The electronics of a placement unit sit in a ventilated box on a baseplate. This is its lower half, which carries them; a cover, 157 wide inside, comes down over it. 200 a year.

From the floor's middle and underside, mm:

- M3 through the floor: x -65/25, y 2/56 (control board); x -57/-2, y -41 (supply); x 56, y -36/34 (pump); x 26, y -47/-11 (valve); (38,-63) (earth).
- Rear face at y 75, below the cover's roof at 72.5. Mains inlet 27.5 x 32 at x 55, height 26. Five 12 mm fittings at height 30: x -63, -41, -19, 3, 25.
- Cover screws, M3, from both sides: y -23/41, height 40.
- The fan draws at least 4,000 mm² of air through rear and floor. It hangs under the cover's roof, 120 mm square round (-15,10), its underside at height 47.5. The baseplate is open over 80 x 44 round (-20,29). The cover's left vents, y -57 to 59, height 8 to 34, stay free.
- Mains inside: earthed.

A floor, a full rear wall and two side lips are enough, because the cover closes the rest. With no front wall and low sides, hands and screwdrivers reach everything during wiring. It is cut by laser from 1.5 mm steel, folded and painted. No tool is needed, and an earth screw through the floor bonds it. For that the paint must be masked round the screw's hole, 10 mm across on the upper face, so that the earth tag lies on bare steel.

The lips stand 156.4 mm apart outside, 0.3 mm a side less than the cover, and 46 mm high, which puts the clinch nuts for the cover's screws 6 mm under their upper edges. The sheet is too thin for an M3 thread of its own. The rear wall rises to 71 mm, just under the roof.

At 157 mm the lips would leave the cover no play, and four coats of paint of about 0.07 mm would make it 0.3 mm tight. At 156.4 mm, 0.3 mm of play in all is left after painting.

For air, the rear wall has 35 slots and the floor ten, 44 x 5 mm, over the baseplate's opening: 2,620 + 2,150 = 4,770 mm². Not all of it is free: 17 of the 20 upper slots lie behind the fan's frame with 1,240 mm² of their area, which draws only through the gap along the frame's edges, 3.5 x (120 + 2 x 25) = 600 mm². That leaves 4,770 - 1,240 + 600, about 4,100 mm². With all the upper slots 20 mm long it would be 3,700 mm², 300 too little. So the 15 from x -68 to 30 are 26 mm long and reach down to height 40, where each opens 28 mm² below the frame. Behind the cover's vents the left lip has two large windows with a narrow web between them, so no slot is covered.

The part in CadQuery (millimetres):

```python
"""Fan box chassis. Floor, rear wall and two lips.

Coordinates count from the middle of the baseplate's front edge, at bench height. FAN_BOX is the brief's datum in them, and becomes the finished part's origin.
"""

import cadquery as cq

SHEET = 1.5  # all housings; the inside bend radius is the same
COVER_PLAY = 0.3  # each side, between the lips and the cover, before painting
CLEARANCE = {2.5: 2.9, 3: 3.4, 4: 4.5, 5: 5.5, 6: 6.6}  # ISO 273 medium
CLINCH = {3: (4.2, 6.3, 1.5), 4: (5.4, 7.9, 2)}  # self-clinching nuts: hole, body, height


def grid(us, vs):
    return [(u, v) for u in us for v in vs]


def both(size, middle=0):
    return (middle - size, middle + size)


PLATE_Z = 36
FAN_BOX = (152, 179, PLATE_Z)
BOX_X, BOX_Y, BOX_TOP = both(80, FAN_BOX[0]), both(75, FAN_BOX[1]), 110
BOX_FLOOR = PLATE_Z + SHEET
BOX_SUPPLY, BOX_BOARD, BOX_PUMP, BOX_VALVE, BOX_INLET = (122.5, 138), (132, 208 - 30), (208, 178), (178, 150), (207, 62)
BOX_BOARD = (132, 208)
BOX_GROMMETS, BOX_SOCKETS, VIDEO_SOCKET = grid((111, 133), [66]), grid((155, 177), [66]), (89, 66)
BOARD_HOLES, PUMP_HOLES, VALVE_HOLES = (45, 27), 30, 18
SUPPLY_HOLES = 27.5  # its maker lets a screw enter 2 mm only
SIDE_VENTS_Y, SIDE_VENTS_Z, FLOOR_VENTS = range(124, 237, 8), both(13, 57), (40, 22)  # the fan draws air through the left wall, the rear wall and the floor
BOX_SCREWS = grid((156, 220), [76])
BOX_SUPPLY_SCREWS = grid(both(SUPPLY_HOLES, BOX_SUPPLY[0]), [BOX_SUPPLY[1]])
BOX_BOARD_SCREWS = grid(both(BOARD_HOLES[0], BOX_BOARD[0]), both(BOARD_HOLES[1], BOX_BOARD[1]))
BOX_PUMP_SCREWS = grid([BOX_PUMP[0]], both(PUMP_HOLES + 5, BOX_PUMP[1]))
BOX_VALVE_SCREWS = grid([BOX_VALVE[0]], both(VALVE_HOLES, BOX_VALVE[1]))
BOX_EARTH_SCREW = [(190, 116)]

left, right = BOX_X[0] + SHEET + COVER_PLAY, BOX_X[1] - SHEET - COVER_PLAY
bend = 2 * SHEET  # outside radius

# floor and lips
piece = (
    cq.Workplane("XZ", origin=(0, BOX_Y[0] + 2, 0))
    .moveTo(left, 82)
    .lineTo(left, PLATE_Z + bend)
    .tangentArcPoint((left + bend, PLATE_Z), relative=False)
    .lineTo(right - bend, PLATE_Z)
    .tangentArcPoint((right, PLATE_Z + bend), relative=False)
    .lineTo(right, 82)
    .lineTo(right - SHEET, 82)
    .lineTo(right - SHEET, PLATE_Z + bend)
    .tangentArcPoint((right - bend, BOX_FLOOR), relative=False)
    .lineTo(left + bend, BOX_FLOOR)
    .tangentArcPoint((left + SHEET, PLATE_Z + bend), relative=False)
    .lineTo(left + SHEET, 82)
    .close()
    .extrude(-(BOX_Y[1] - 4 - BOX_Y[0] - 2))
)

# rear wall
rear = (
    cq.Workplane("YZ", origin=(left + 4, 0, 0))
    .moveTo(BOX_Y[1] - 10, PLATE_Z)
    .lineTo(BOX_Y[1] - bend, PLATE_Z)
    .tangentArcPoint((BOX_Y[1], PLATE_Z + bend), relative=False)
    .lineTo(BOX_Y[1], BOX_TOP - 3)
    .lineTo(BOX_Y[1] - SHEET, BOX_TOP - 3)
    .lineTo(BOX_Y[1] - SHEET, PLATE_Z + bend)
    .tangentArcPoint((BOX_Y[1] - bend, BOX_FLOOR), relative=False)
    .lineTo(BOX_Y[1] - 10, BOX_FLOOR)
    .close()
    .extrude(right - left - 8)
)
piece = piece.union(rear)

rear_openings = (
    cq.Workplane("XZ", origin=(0, BOX_Y[1], 0))
    .pushPoints([BOX_INLET])
    .rect(2 * 13.75, 2 * 16)
    .pushPoints(grid(range(84, 183, 7), [89]))
    .slot2D(26, 4, 90)  # these reach down past the fan's frame
    .pushPoints(grid(range(189, 218, 7), [92]))
    .slot2D(20, 4, 90)
    .pushPoints(grid(range(84, 183, 7), [49.5]))
    .slot2D(13, 4, 90)
    .pushPoints([*BOX_GROMMETS, *BOX_SOCKETS, VIDEO_SOCKET])
    .circle(12.2 / 2)
    .extrude(SHEET)
)
piece = piece.cut(rear_openings)

floor_openings = (
    cq.Workplane("XY", origin=(0, 0, PLATE_Z))
    .pushPoints(grid(range(BOX_BOARD[0] - 36, BOX_BOARD[0] + 37, 8), [BOX_BOARD[1]]))
    .slot2D(2 * FLOOR_VENTS[1], 5, 90)
    .pushPoints(BOX_BOARD_SCREWS + BOX_PUMP_SCREWS + BOX_VALVE_SCREWS + BOX_SUPPLY_SCREWS + BOX_EARTH_SCREW)
    .circle(CLEARANCE[3] / 2)
    .extrude(SHEET)
)
piece = piece.cut(floor_openings)

for first, last in ((0, 6), (7, -1)):
    y0, y1 = SIDE_VENTS_Y[first] - 2.5, SIDE_VENTS_Y[last] + 2.5
    z0, z1 = SIDE_VENTS_Z[0] - 0.5, SIDE_VENTS_Z[1] + 0.5
    vent = (
        cq.Workplane("YZ", origin=(left, 0, 0))
        .moveTo((y0 + y1) / 2, (z0 + z1) / 2)
        .rect(y1 - y0, z1 - z0)
        .extrude(SHEET)
        .edges("|X")
        .fillet(2)
    )
    piece = piece.cut(vent)

# the holes of the self-clinching nuts, through both lips
clinch = (
    cq.Workplane("YZ", origin=(left, 0, 0))
    .pushPoints(BOX_SCREWS)
    .circle(CLINCH[3][0] / 2)
    .extrude(right - left)
)
piece = piece.cut(clinch)

result = piece.translate((-FAN_BOX[0], -FAN_BOX[1], -FAN_BOX[2]))
```
